Under each motor of a quadcopter, a 16 mm carbon tube is clamped between a cap and this part, which also carries the landing leg. Datum: where the motor's axis crosses the tube's axis.

- The cap's face is 0.5 mm above the tube's axis. Four M3 screws pass down at 15 mm along and 11 mm across, each way, and end 18 mm below the axis.
- The tube ends 19 mm outboard. Underneath, 14 mm inboard, it has a 3.05 mm hole for a steel pin 3 mm thick and 6 mm long, whose top stands 6.5 mm below the axis. The pin must not turn or lean.
- The leg's top bears 10 mm below the axis, with a flange 3.5 mm thick and 29 mm across the tube, which the two inboard screws and their nuts hold. Its socket, 14 mm inboard, is 9.4 mm along the tube and 6 mm across, with a round end about an M3 cross bolt 21.5 mm below the axis.
- The foot, 89 mm below the axis, takes 80 N upward or sideways.
- 40 a year, used outdoors.

This is half a tube clamp with a tongue for the leg, and powder-printed PA12 makes both as one piece without tooling. The block is 38 mm long, so it supports the tube right to its end, and 29 mm wide, which leaves 1.8 mm outside the 3.4 mm screw holes.

The tongue is 9 mm by 5.6 mm, for 0.2 mm play all round in the socket. It locates the leg, while the broad flat underside takes the leg's thrust. Across the tube, 80 N at 79 mm below the underside makes 6.3 N m, which would put 134 MPa in the tongue alone and break it. The leg's flange takes this instead: it bears on one edge of the underside, and the inboard screw 25.5 mm away holds it with about 250 N. A 3.4 mm hole passes the cross bolt, low enough for its head to draw out under the ends of the mount screws.

Only 2 mm of nylon lies under the tube, too little to hold a pin upright. The pin's seat is therefore placed over the tongue and runs down into it, which gives 4.5 mm of grip. It is drilled to 2.9 mm after printing, for a press fit.

The model, in build123d:

```python
"""Mount saddle."""

from build123d import *

M3_PRINTED = 3.4
LEAD_IN = 0.4
TUBE_D = 16
CLAMP_W = 29
CLAMP_H = 10
CLAMP_GAP = 1
CLAMP_SCREWS = 22
CLAMP_R = 1.5
PIN_L = 6
PIN_SEAT = 2.9
PIN_TOP = -6.5
MOUNT_L = 38
MOUNT_CLAMP = 15
TONGUE_L = 9
TONGUE_T = 5.6
LEG_BOLT = (-14, -21.5)
QUARTERS = ((1, -1), (-1, -1), (1, 1), (-1, 1))


def corners(size):
    return [(sx * size[0] / 2, sy * size[1] / 2) for sx, sy in QUARTERS]


MOUNT_HOLES = corners((2 * MOUNT_CLAMP, CLAMP_SCREWS))


def turned(points):
    """A half section of (radius, z), to revolve about z."""
    with BuildSketch(Plane.XZ) as section:
        with BuildLine():
            Polyline(*points, close=True)
        make_face()
    return section.sketch


def blind_hole(diameter, depth):
    """A drilled blind hole from z = 0 downward."""
    r = diameter / 2
    with BuildPart() as hole:
        revolve(turned([(0, 0), (r, 0), (r, -depth), (0, -depth - 0.6 * r)]), Axis.Z)
    return hole.part


def tube_clamp(length, depth, screws):
    """Half a clamp under a tube that runs along x."""
    with BuildPart() as clamp:
        with BuildSketch(Plane.XY.offset(-depth)):
            RectangleRounded(length, CLAMP_W, CLAMP_R)
            with Locations(*screws):
                Circle(M3_PRINTED / 2, mode=Mode.SUBTRACT)
        extrude(amount=depth - CLAMP_GAP / 2)
        with BuildSketch(Plane.YZ):
            Circle(TUBE_D / 2)
            Polygon((0, -TUBE_D / 2), (TUBE_D / 2 + LEAD_IN, 0), (-TUBE_D / 2 - LEAD_IN, 0), align=None)  # lies inside the circle below the clamp's face, so it cuts nothing here
        extrude(amount=length, both=True, mode=Mode.SUBTRACT)
    return clamp.part


with BuildPart() as saddle:
    add(tube_clamp(MOUNT_L, CLAMP_H, MOUNT_HOLES))
    with BuildSketch(Plane.XZ), Locations(LEG_BOLT):  # tongue for the leg
        Circle(TONGUE_L / 2)
        Rectangle(TONGUE_L, -LEG_BOLT[1] - CLAMP_H, align=(Align.CENTER, Align.MIN))
        Circle(M3_PRINTED / 2, mode=Mode.SUBTRACT)
    extrude(amount=TONGUE_T / 2, both=True)
    with Locations((LEG_BOLT[0], 0, 0)):
        add(blind_hole(PIN_SEAT, PIN_L - PIN_TOP), mode=Mode.SUBTRACT)

result = saddle.part
```
